In a stepper motor with 1.8 degree steps, these sheets form eight toothed packs, each 15 mm long, that turn in a 75 mm stator bore with a 0.125 mm gap; the stator's teeth have a 7.2 degree pitch, and the two packs on either side of each 70 mm ring magnet must stand half a pitch apart. Between one such pair and the next lies a spacer, 57 mm across and 3 mm thick. They sit on a 35 mm stainless shaft seat with a groove 6 mm wide and 2.5 mm deep, slide on over a 28 mm neck, and together pass 32 N m with flux at up to 500 Hz. The rotor may run 100 K warmer than it was assembled, and 360,000 sheets are needed a year.

Fifty teeth at 7.2 degrees follow from the stator. The useful trick is in the tongue that enters the shaft's groove: it stands a quarter pitch, 1.8 degrees, off a tooth. When a pack is turned over, its teeth move to the other side by the same amount, which makes the half pitch. So one die serves all eight packs.

The sheet is 0.5 mm M400-50A, thin because of the 500 Hz, and stamped in a progressive die. Four interlocks on a 31 mm radius join thirty sheets into a 15 mm pack. Their pegs stand 0.3 mm out of one face of the pack. That face must look away from the magnet, where the pegs clear the spacer's rim by 1.25 mm.

The bore is 35.04 mm. Over 100 K the stainless shaft outgrows it by about 0.02 mm, so the 0.04 mm of play is never used up, and adhesive fills it. The tongue is 2 mm high and clears both the groove's floor and the neck. Gaps between teeth are 2.7 mm wide and stamped 2 mm deep with round bottoms, of which grinding leaves 1.9 mm. The outside is finished to 74.75 mm by grinding the bonded rotor. The sheet is stamped at 74.95 mm, for 0.1 mm a side. At 74.75 mm it would leave nothing to grind: a pack that sits 0.02 mm off centre in its play would only clean up at 74.71 mm.

CAD program (CadQuery, mm):

```python
"""Rotor lamination. Thirty make a pole pack. The tongue lies along x, a quarter pitch off a tooth: in a pack that is turned over, the teeth stand half a pitch on."""

import math
import cadquery as cq

sheet_t = 0.5
bore_d = 75
rotor_teeth = 50
tooth_angle = 360 / rotor_teeth
gap_w, gap_depth = 2.7, 1.9  # between two teeth, on stator and rotor
lock_d, lock_h, lock_fit = 2.5, 0.3, 0.02  # interlocks: the die presses each sheet's pegs into the pits of the last, and delivers solid packs
rotor_lock_r = 31
rotor_locks = 4
air_gap = 0.125
rotor_d = bore_d - 2 * air_gap  # as ground, once the packs are bonded; the gaps' depth counts from here
grind_stock = 0.1  # a side, as a pack may sit off centre in its play
seat_d = 35  # thick, to stand the magnets' side pull
bond_gap = 0.04  # the packs slide on and are bonded, so no fit strains the sheets when the shaft warms
groove_w = 6
tongue_w, tongue_h, tongue_corner = groove_w - 0.04, 2, 0.5


def polar(r, angle):
    return r * math.cos(math.radians(angle)), r * math.sin(math.radians(angle))


rotor_bore = seat_d + bond_gap
rotor_lock_places = [polar(rotor_lock_r, (k + 0.5) * 360 / rotor_locks) for k in range(rotor_locks)]
rotor_gap_r = rotor_d / 2 - gap_depth + gap_w / 2

gaps = (
    cq.Workplane("XY")
    .polarArray(rotor_gap_r + gap_w / 2, tooth_angle / 4, 360, rotor_teeth)
    .slot2D(2 * gap_w, gap_w)
    .extrude(sheet_t)
)
tongue = (
    cq.Workplane("XY")
    .center(seat_d / 2, 0)
    .rect(2 * tongue_h, tongue_w)
    .extrude(sheet_t)
    .edges("|Z")
    .fillet(tongue_corner)
)
pegs = cq.Workplane("XY").pushPoints(rotor_lock_places).circle(lock_d / 2).extrude(sheet_t + lock_h)
pits = cq.Workplane("XY").pushPoints(rotor_lock_places).circle((lock_d - lock_fit) / 2).extrude(lock_h)

lamination = (
    cq.Workplane("XY")
    .circle(rotor_d / 2 + grind_stock)
    .circle(rotor_bore / 2)
    .extrude(sheet_t)
    .cut(gaps)
    .union(tongue)
    .union(pegs)
    .cut(pits)
)

result = lamination
```
